- Foot of a robot arm, between stand and first joint. Datum: the joint's axis, at the stand's top.
- Stand: M10 threads on a 190 mm circle at 45°, 135°, 225°, 315°. Two 8 mm dowels on that circle at 90° and 270° stand 14 mm up.
- Joint: a round lip, 137.8 mm across and 10 mm high, enters from above; the rim round it must lie 61 mm up. Ten M6 × 22 hexagon screws with 1.6 mm washers clamp the lip, on a 122 mm circle every 30°, with none at 0° and 180°. A radial M4 screw meets the lip at mid-height, at 180°.
- Side, at 0°: an M23 socket, 28 mm square flange, four M3 screws on a 22.6 mm square, 19.6 mm across and 12 mm deep behind. Four wires run from it up the axis.
- Hardest stop: 700 N m tilting, 600 N m twisting. IP54 above the stand.
- 1,000 a year.

The shape is a hollow neck on a wide flange with a boss for the socket. At 1,000 a year a metal die pays. A356 heat treated to T6 suits a body with thick screw rings, and 1.5° of draft lets it leave the die.

The flange is 216 mm across and 20 mm thick. The neck's hollow narrows from 132 mm below to about 105 mm under the joint. That leaves a ring 21 mm deep for M6 holes drilled 13.6 mm, so no hole breaks through. The ten screws' cos² add up to 4 and their sin² to 6, as two places are empty. Tilting with 700 N m therefore pulls the worst of them, at 30° beside a gap, with 700 / 0.061 × √((0.866 / 4)² + (0.5 / 6)²) = 2.7 kN, well under a tightened M6's 9 kN.

One dowel has a round hole and the other a radial slot, so errors in their spacing can't jam the base. The socket's seat is milled flat 100 mm from the axis, with its hole 37 mm up. Two further 11 mm holes lie in the flange.

The model, in CadQuery:

```python
"""Base."""

from math import cos, radians, sin, tan
import cadquery as cq

SHOULDER_HEIGHT = 163
PITCH = {3: 0.5, 6: 1}
CORE = {3: 2.5, 6: 5}
CLEAR = {10: 11}
DRILL_POINT = 140
LEAD_IN = 0.5  # chamfer on pilots and bores
TIGHT = 0.01  # interference or play: on the radius of a dowel
DOWEL_SLOT = 0.6  # between the ends' centres of a radial slot, in which a dowel only clocks the piece

# Coupling to the shoulder
PILOT = 69  # radius of the recess
CIRCLE = 61  # radius of the screws
SCREW, LENGTH = 6, 22
WASHER = 1.6  # thickness of the hard washer under a hexagon head
LIP = 10  # thickness of the lip, depth of the recess
LOCK = 4  # thread of the radial locating screw
LOCK_HEAD = 7.6
ENGAGED = LENGTH - WASHER - LIP
COUPLING_ANGLES = [a for a in range(30, 360, 30) if a != 180]  # the locating screw lies at 0 of the coupling, which is 180 on the base
SPOT_FACE = 0.5

CAST_DRAFT = 1.5
NOSE = 88  # origin of the shoulder joint to the end of its barrel
BAND = 14  # black gap at the output
BASE_RADIUS, BASE_FLANGE, BASE_NECK = 108, 20, 73.5
BASE_HEIGHT = SHOULDER_HEIGHT - NOSE - BAND
BASE_ROOM, BASE_PORT, BASE_CEILING = 66, 53, 30
BASE_CIRCLE, BASE_BOLTS, BASE_DOWELS, BASE_SPARE, DOWEL = 95, (45, 135, 225, 315), (90, 270), (75, 255), 8
BASE_SPOT = 18
SOCKET_HEIGHT, SOCKET_REACH, SOCKET_BOSS, SOCKET_HOLE, SOCKET_SCREWS = 37, 100, (38, 54), 20, 22.6  # M23 socket with the 28 mm flange


def around(radius, angles):
    """Places on a circle."""
    return [(radius * cos(radians(a)), radius * sin(radians(a))) for a in angles]


def turned(corners):
    """Closed outline (radius, z), revolved about the z axis."""
    return cq.Workplane("XZ").polyline(corners).close().revolve(360, (0, 0, 0), (0, 1, 0))


def point_of(d):
    return d / 2 / tan(radians(DRILL_POINT / 2))


def thread_depth(screw, engaged):
    return round(engaged + 1.6 * PITCH[screw], 1)


def drill_depth(screw, engaged):
    return round(thread_depth(screw, engaged) + 1.6 * PITCH[screw], 1)


def tapped(screw, engaged):
    """A blind tapped hole from z = 0 downward, for a screw that enters so far."""
    thread, drill, core = thread_depth(screw, engaged), drill_depth(screw, engaged), CORE[screw] / 2
    return turned([(0, 0), (screw / 2, 0), (screw / 2, -thread), (core, -thread), (core, -drill), (0, -drill - point_of(2 * core))]).val()


def coupling_recess():
    """What is cut from the receiving side: the recess, ten threads, and the hole of the locating screw."""
    recess = turned([(0, -LIP), (PILOT, -LIP), (PILOT, -LEAD_IN), (PILOT + LEAD_IN, 0), (PILOT + LEAD_IN, 3), (0, 3)]).translate((0, 0, BASE_HEIGHT))
    thread = tapped(SCREW, ENGAGED)
    threads = (
        cq.Workplane("XY", origin=(0, 0, BASE_HEIGHT - LIP))
        .pushPoints(around(CIRCLE, COUPLING_ANGLES))
        .eachpoint(lambda at: thread.moved(at), True)
    )
    # under the head of the locating screw
    lock_place = cq.Workplane("YZ", origin=(SPOT_FACE - BASE_NECK, 0, BASE_HEIGHT - LIP / 2))
    lock = lock_place.circle((LOCK + 0.2) / 2).extrude(BASE_NECK - PILOT + 1)
    spot = lock_place.circle((LOCK_HEAD + 1.3) / 2).extrude(-3)
    return recess.union(threads).union(lock).union(spot)


def base_skin():
    lean, (width, height) = tan(radians(CAST_DRAFT)), SOCKET_BOSS
    casting = (
        turned([(0, 0), (BASE_RADIUS, 0), (BASE_RADIUS - BASE_FLANGE * lean, BASE_FLANGE),
                (BASE_NECK + (BASE_HEIGHT - BASE_FLANGE) * lean, BASE_FLANGE), (BASE_NECK, BASE_HEIGHT), (0, BASE_HEIGHT)])
        .edges("%CIRCLE")
        .filter(lambda e: abs(e.Center().z - BASE_FLANGE) < 1)
        .fillet(4)
    )
    length = SOCKET_REACH + 2.5 - BASE_PORT
    boss = (  # for the socket
        cq.Workplane("XY", origin=(BASE_PORT + length / 2, 0, BASE_FLANGE - 1))
        .placeSketch(cq.Sketch().rect(length, width + 2).vertices().fillet(3))
        .extrude(height - BASE_FLANGE + 1, taper=CAST_DRAFT)
        .faces(">Z")
        .edges()
        .fillet(1.5)
    )
    return casting.union(boss)


def base_room():
    lean = tan(radians(CAST_DRAFT))
    return turned([(0, 0), (BASE_ROOM, 0), (BASE_ROOM - BASE_FLANGE * lean, BASE_FLANGE), (BASE_PORT, BASE_CEILING),
                   (BASE_PORT - (BASE_HEIGHT - BASE_CEILING) * lean, BASE_HEIGHT), (0, BASE_HEIGHT)])


def make_base():
    base = base_skin().cut(base_room()).cut(coupling_recess())

    floor = cq.Workplane("XY")
    bolts = floor.pushPoints(around(BASE_CIRCLE, BASE_BOLTS + BASE_SPARE)).circle(CLEAR[10] / 2).extrude(BASE_FLANGE)
    spots = (
        cq.Workplane("XY", origin=(0, 0, BASE_FLANGE - 2 * SPOT_FACE))
        .pushPoints(around(BASE_CIRCLE, BASE_BOLTS))
        .circle(BASE_SPOT / 2)
        .extrude(2)
    )
    dowel = floor.pushPoints(around(BASE_CIRCLE, BASE_DOWELS[1:])).circle(DOWEL / 2 + TIGHT).extrude(BASE_FLANGE)
    slot = (  # the dowel at 90 degrees has a slot
        floor.pushPoints(around(BASE_CIRCLE, BASE_DOWELS[:1]))
        .slot2D(DOWEL_SLOT + DOWEL + 2 * TIGHT, DOWEL + 2 * TIGHT, 90)
        .extrude(BASE_FLANGE)
    )
    base = base.cut(bolts).cut(spots).cut(dowel).cut(slot)

    seat = (  # seat of the socket
        cq.Workplane("XY", origin=(SOCKET_REACH, 0, BASE_FLANGE + 1))
        .box(10, 60, BASE_HEIGHT, centered=(False, True, False))
    )
    socket_face = cq.Workplane("YZ", origin=(SOCKET_REACH, 0, SOCKET_HEIGHT))
    socket = socket_face.circle(SOCKET_HOLE / 2).extrude(-(SOCKET_REACH - BASE_PORT + 5))
    thread = tapped(3, 7)
    threads = socket_face.rarray(SOCKET_SCREWS, SOCKET_SCREWS, 2, 2).eachpoint(lambda at: thread.moved(at), True)
    return base.cut(seat).cut(socket).cut(threads)


result = make_base()
```
